- Closes the service window in the underside of a spraying drone's body and lets three cables through.
- Datum: the window's centre on the flat underside, z up into the body.
- Window: 58 x 76 mm (x, y), corner radius 8, in a 3 mm floor.
- Threads: M3 at (±38, ±22).
- Seal: a sponge band 1.5 mm thick, lying from 1 to 5 mm outside the window's edge. It must not be crushed flat.
- Cable grommets: one needs an 18 mm hole at (0, 0); two need 13 mm holes at (17, -12) and (6, -26).
- Spray mist and rinsing water reach it from below. It carries only the cables' pull.
- Yearly need: 3,000.

This is a flat lid with holes, a groove and a locating lip, all facing up or down. Injection moulding in PA6-GF30 forms them in one straight pull.

The plate is 92 x 92 x 2.5 mm, which covers the window, the seal and the four screws. A groove 1 mm deep holds the 1.5 mm sponge. When the plate meets the body the sponge is squeezed by 0.5 mm and no more, however hard the screws are turned. Under the groove 1.5 mm of plate remains.

A lip 2 mm high enters the window with 0.4 mm of play a side. It centres the cover while the screws are started, and stays within the 3 mm floor. The screw holes are 3.6 mm and lie outside the groove, so water at a screw is still outside the seal. At least 4.8 mm of plate stays between the grommet holes.

The model, in CadQuery:

```python
"""Belly cover."""

import cadquery as cq

DRAFT = 1
M3_CLEAR = 3.4
BOARD_POSTS = [(x, y) for x in (-38, 38) for y in (-22, 22)]
BELLY_WINDOW, BELLY_COVER, BELLY_T = (58, 76), (92, 92), 2.5
BELLY_LEADS = {"main": (0, 0, 15, 18), "feed": (17, -12, 4.6, 13), "signals": (6, -26, 4.6, 13)}  # x, y, bore and hole of each grommet
BELLY_GROOVE = 1


def oblong(w, h, r):
    return cq.Sketch().rect(w, h).vertices().fillet(r)


def mirrored(half):
    """A closed outline from its half above the x axis."""
    return [*half, *((x, -y) for x, y in reversed(half) if y)]


def quartered(quarter):
    return mirrored([*quarter, *((-x, y) for x, y in reversed(quarter) if x)])


def belly_frame(depth, play=0):
    """The band round the belly's window in which its seal lies."""
    x, y = (size / 2 for size in BELLY_WINDOW)
    outline = quartered([(x, y - 4), (x - 4, y)])
    outer = cq.Workplane("XY").polyline(outline).close().offset2D(5 + play, "intersection").extrude(depth)
    inner = cq.Workplane("XY").polyline(outline).close().offset2D(1 - play, "intersection").extrude(depth)
    return outer.cut(inner)


plate = cq.Workplane("XY").placeSketch(oblong(*BELLY_COVER, 8)).extrude(-BELLY_T, taper=DRAFT)
rim = cq.Workplane("XY").placeSketch(oblong(*(size - 0.8 for size in BELLY_WINDOW), 7.6)).extrude(2, taper=DRAFT)
pocket = (
    cq.Workplane("XY", origin=(0, 0, 2))
    .placeSketch(oblong(*(size - 4 for size in BELLY_WINDOW), 6))
    .extrude(-2, taper=DRAFT)
)
screw_holes = cq.Workplane("XY").pushPoints(BOARD_POSTS).circle((M3_CLEAR + 0.2) / 2).extrude(-BELLY_T)

cover = plate.union(rim).cut(pocket).cut(screw_holes).cut(belly_frame(-BELLY_GROOVE, 0.3))
for x, y, _, hole in BELLY_LEADS.values():
    cover = cover.cut(cq.Workplane("XY").center(x, y).circle(hole / 2).extrude(-BELLY_T))

result = cover
```
